Service staff reach an oven's mains wiring, valves and boards through the open side of its control housing, 349 mm wide and 402 mm high, and this cover closes it so that only a tool opens it. Measured from the middle of that side, the housing has pilot holes for ST4.2 tapping screws at 134.5 mm to either side, 190.5 mm up and down, and at 164 mm to either side, at mid-height and 160 mm up and down; its flanges are 20 mm wide. Room air must pass through without a fan to cool the electronics, among them a relay that gives off 6 W, while a 12 mm test finger stays out and a 30 N push anywhere does no harm; 600 covers are made a year.

What matters here is air without access. The cover is a flat sheet of 1.2 mm DC01, powder coated, with 22 slots of 76.2 x 6.35 mm. A 12 mm finger cannot enter 6.35 mm, yet together they open 22 x 76.2 x 6.35 = 10,600 mm². They stand in two columns of eleven, 254 mm from the lowest to the highest, so cool air enters low and warm air leaves high.

The slots repeat at 25.4 mm, which suits a turret punch and needs no press tool of its own. Between them remain bars 19.05 mm wide. A 30 N push in the middle of one gives 30 x 76.2/8/(19.05 x 1.2²/6) = 63 MPa, well below yield, so the bars need no ribs.

The outline is 345 x 398 mm, 2 mm inside the housing all round. The ten 4.8 mm holes allow a shift of only 0.3 mm, so no edge can stand out past the housing.

The model, in CadQuery:

```python
"""Side cover."""

import cadquery as cq

SIDES = (-1, 1)
SHEET = 1.2
CLEAR = {3: 3.4, 4: 4.5, 4.2: 4.8, 5: 5.5, 6: 6.6, 6.35: 7, 8: 9}
HEIGHT = 402
COVER_INSET = 2
SCREW_EDGE = 10.5
HOUSING_D = 349
SLOT_L, SLOT_H, SLOT_PITCH, SLOT_ROWS, SLOT_COLUMNS = 76.2, 6.35, 25.4, 11, 170.5
COVER_SCREW_OUT, COVER_SCREW_UP = 134.5, 160
COVER_SCREWS = [(a * COVER_SCREW_OUT, b * (HEIGHT / 2 - SCREW_EDGE)) for a in SIDES for b in SIDES]
COVER_SCREWS += [(a * (HOUSING_D / 2 - SCREW_EDGE), b * COVER_SCREW_UP) for a in SIDES for b in (-1, 0, 1)]

cover = (
    cq.Workplane("XY")
    .rect(HOUSING_D - 2 * COVER_INSET, HEIGHT - 2 * COVER_INSET)
    .extrude(SHEET)
    .rarray(SLOT_COLUMNS, SLOT_PITCH, 2, SLOT_ROWS)
    .rect(SLOT_L, SLOT_H)
    .cutBlind(SHEET)
    .pushPoints(COVER_SCREWS)
    .circle(CLEAR[4.2] / 2)
    .cutBlind(SHEET)
)

result = cover
```
